Each steered wheel of an outdoor robot hangs from a welded bracket made of a level 10 mm deck and an upright 8 mm web, and two of these cheeks, 188 mm apart, stiffen the corner between them; 400 are needed a year. Take the point where the steering axis meets the deck's underside as datum: along the cheek the deck reaches from 78 mm inward to 130 mm outward, the web's inner face stands 104 mm outward, the axle lies 341 mm down, and a 156 mm hub flange round it stiffens the web. The tyre, 560 mm across and 204 mm wide, is centred 12 mm inward of the axis and must run free, and at worst the ground pushes it up with 3.7 kN and sideways with 1.5 kN.

The side force acts far below the deck, so the corner is bent hard, and a bare 8 mm web would fold. Each cheek is an angled gusset of 4 mm S355, laser cut and welded to both plates.

The upright leg is 80 mm wide, from 98 to 178 mm outward. At its top the pair carries about 1.4 kN m on 8,500 mm³, or 165 MPa, under half the steel's yield. The arm under the deck is 48 mm deep and works with the deck as its flange, at a similar stress. A 45 mm radius joins the two where the stress turns the corner.

The tyre sets the inner edges. The leg starts 8 mm outside its flank, and the arm ends 13 mm above the tyre's highest point.

The leg runs down to 305 mm, 42 mm past the top of the hub flange, so no strip of web is left to bend alone. It narrows there to 22 mm, which still covers both faces of the web for the welds.

The part in CadQuery (millimetres):

```python
"""Carrier cheek. Origin where the king pin's axis meets the deck's underside."""

import cadquery as cq

WEB_X = 104
CHEEK_T = 4

# corners (x, y) or (x, y, radius)
points = [
    (-66, 0),
    (-36, -48, 20),
    (WEB_X - 6, -48, 45),
    (WEB_X - 6, -305, 4),
    (WEB_X + 16, -305, 4),
    (178, -260, 30),
    (178, 0, 60),
]

cheek = cq.Workplane("XY").polyline([p[:2] for p in points]).close().extrude(CHEEK_T)
for x, y, radius in (p for p in points if len(p) > 2):
    corner = cq.selectors.NearestToPointSelector((x, y, CHEEK_T / 2))
    cheek = cheek.edges("|Z").edges(corner).fillet(radius)

result = cheek
```
